Two 7 mm and two 5 mm leads pass through a robot's hollow forearm joint, and this part guards them from the gears and keeps grease off them. Measured back from the front face of the turning output flange, that flange has a 27 mm bore 20 mm long with an O-ring in it, and three M3 threads on a 35 mm circle; behind it a reducer shaft and gear with a 29 mm bore spin at up to 2,250 rpm as far as 85 mm, a fixed lip seal for a 27 mm shaft lies at 91 to 97 mm, and the wall that holds it has a 28 mm hole behind the seal and ends at 105 mm. In front of the flange the forearm leaves a 48 mm bore, and the robots built in a year take 300 pieces.

The tube turns with the forearm, so the leads do not rub on the fast reducer shaft. It has to fit a 29 mm bore and still leave room for leads, which calls for a thin, stiff wall. I drill and turn it from C45 bar, which also gives the lip seal a steel track.

The outside is 26.96 mm: it slides through the flange and its O-ring and leaves 1 mm to the spinning parts and 0.5 mm to the hole in the wall. The bore is 23 mm, so the wall is 2 mm. The leads fill about 28% of the bore and can twist.

The tube reaches 115 mm back, 10 mm beyond the wall, so the leads leave it clear of the edge. A 42 mm collar, 3 mm thick, takes the three screws and fits the forearm's bore. Both bore ends are chamfered for the lead sheaths.

The outside of the rear end has to enter the lip seal. A 0.8 mm chamfer at 45° would leave 25.4 mm at the tip, where a 27 mm seal needs about 24.5 mm and a gentle slope, so the lip could be cut or folded and let grease through. I therefore taper this end at 20° to the axis, over 3.4 mm and down to 24.5 mm, and round the taper's edges. The bore's chamfer there is only 0.4 mm, which leaves an end face about 0.2 mm wide.

The part in CadQuery (millimetres):

```python
"""Cable tube of the forearm joint, J4. z = 0 is its rear end and z points forward; the front face of the output flange is at z = 115."""

import cadquery as cq

SLIP = 0.02
CLEAR = {3: 3.4, 4: 4.5, 5: 5.5, 6: 6.6, 8: 9, 10: 11, 12: 13.5, 16: 18}

J4_TUBE_D = 27
J4_TUBE_BORE = 23
J4_TUBE_END = 74
J4_TUBE_TIP = (24.5, 3.4)  # the taper that enters the lip seal: diameter at its tip, and length
J4_COLLAR = (42, 3)
J4_COLLAR_BOLTS = (3, 35)  # count and pitch circle diameter
NECK_X = 185
J4_DISC_PILOT = 4
J4_TUBE_L = NECK_X + J4_DISC_PILOT - J4_TUBE_END


def j4_tube_profile():
    r, collar, end = J4_TUBE_D / 2 - SLIP, J4_COLLAR[0] / 2, J4_TUBE_L + J4_COLLAR[1]
    bore = J4_TUBE_BORE / 2
    return [
        (bore, 0.4),
        (bore + 0.4, 0),
        (J4_TUBE_TIP[0] / 2, 0),
        (r, J4_TUBE_TIP[1]),
        (r, J4_TUBE_L),
        (collar, J4_TUBE_L),
        (collar, end - 0.3),
        (collar - 0.3, end),
        (bore + 1, end),
        (bore, end - 1),
    ]


tube = cq.Workplane("XZ").polyline(j4_tube_profile()).close().revolve(360, (0, 0, 0), (0, 1, 0))

# no sharp edge may meet the seal's lip
tube = tube.faces("<Z").edges(cq.selectors.RadiusNthSelector(-1)).fillet(0.2)
taper_end = cq.selectors.BoxSelector(
    (-J4_TUBE_D, -J4_TUBE_D, J4_TUBE_TIP[1] - 0.1),
    (J4_TUBE_D, J4_TUBE_D, J4_TUBE_TIP[1] + 0.1),
    boundingbox=True,
)
tube = tube.edges(taper_end).fillet(1)

tube = (
    tube.faces(">Z")
    .workplane(origin=(0, 0, 0))
    .polarArray(J4_COLLAR_BOLTS[1] / 2, 0, 360, J4_COLLAR_BOLTS[0])
    .hole(CLEAR[3], J4_COLLAR[1] + 1)
)

result = tube
```
